Each drive gearmotor of a robotic mower is put through the side wall of a sealed hull. The part wanted carries it there and keeps water out. Datum: the gear's face, level with the hull's pad; outward is positive.

- Gear: 42 mm across, with a spigot 25 mm across and 2 mm high, four M4 threads on a 35 mm circle and a 12 mm shaft.
- Hull pad: bore 46 mm, flat face out to 53 mm; four bosses for 3.9 mm screws at 34 mm radius, turned 45° from the gear's threads.
- Stock seals: lip seal 12 × 22 × 7 mm, O-ring 48 × 2 mm, bonded sealing washers 4.1 × 7.2 × 1 mm for the M4 screws.
- The turning wheel begins 16 mm outboard.
- Loads: 12 N m peak torque; 83 N of wheel load, 45 mm outboard.
- Hosing, mud, fertiliser. 20,000 pieces a year.

Torque sets the pattern of this part: 12 N m is 171 N on each gear screw at 17.5 mm radius, and 88 N on each hull screw at 34 mm. On a 4 mm plate an M4 screw then presses with about 11 MPa, which glass-filled nylon carries. So the flange is moulded in PA6-GF30 and not machined from metal.

The plate is 62 mm square. A collar behind it, 45.7 mm outside and 42.4 mm inside, enters the hull's 46 mm bore and goes round the gear. A recess of 25.1 mm takes the gear's spigot and centres the shaft on the seal.

Lip seal and O-ring both sit in this one part. A groove 1.5 mm deep in the rear face squeezes the 2 mm O-ring by a quarter against the pad. The nose in front holds the lip seal in a 21.96 mm seat, a light press fit. It ends 12 mm from the datum, 4 mm short of the wheel.

The holes for the gear's screws lie inside the O-ring and would let water past it, so a bonded sealing washer goes under each of these four heads. At 7.2 mm across it clears the nose by 0.4 mm; a plain M4 washer, 9 mm across, would not fit.

The part in CadQuery (millimetres):

```python
"""Motor flange. Carries a gearmotor; it enters the hull's pad, with an O-ring in its face and the shaft seal in its nose."""

import cadquery as cq

DRAFT = 1.5
SCREW = dict(clear=4.5)
GEAR_D = 42
PAD_BORE = 46
FLANGE_T = 4
GEAR_SCREWS = (17.5, 0, 360, 4)
FLANGE_SCREWS = (34, 45, 360, 4)


def turned(points):
    """Half a section, (r, z), revolved about z."""
    return cq.Workplane("XZ").polyline(points).close().revolve(360, (0, 0, 0), (0, 1, 0))


plate = cq.Sketch().rect(62, 62).vertices().fillet(7)
flange = cq.Workplane("XY").placeSketch(plate).extrude(FLANGE_T, taper=DRAFT)
nose = cq.Workplane("XY", origin=(0, 0, FLANGE_T - 1)).circle(27 / 2).extrude(12 - (FLANGE_T - 1), taper=1)

flange = (
    flange.union(nose)
    .union(turned([(GEAR_D / 2 + 0.2, 0), (PAD_BORE / 2 - 0.15, 0), (PAD_BORE / 2 - 0.15, -2.4), (PAD_BORE / 2 - 0.6, -3), (GEAR_D / 2 + 0.3, -3)]))
    .cut(turned([(23.3, 0), (26.5, 0), (26.5, 1.5), (23.3, 1.5)]))
    .cut(turned([(0, -1), (12.55, -1), (12.55, 2.2), (7, 2.2), (7, 5), (10.98, 5), (10.98, 11.5), (11.4, 12), (0, 12)]))
)

for screws in (GEAR_SCREWS, FLANGE_SCREWS):
    holes = cq.Workplane("XY", origin=(0, 0, -0.5)).polarArray(*screws).circle(SCREW["clear"] / 2).extrude(FLANGE_T + 1)
    flange = flange.cut(holes)

result = flange
```
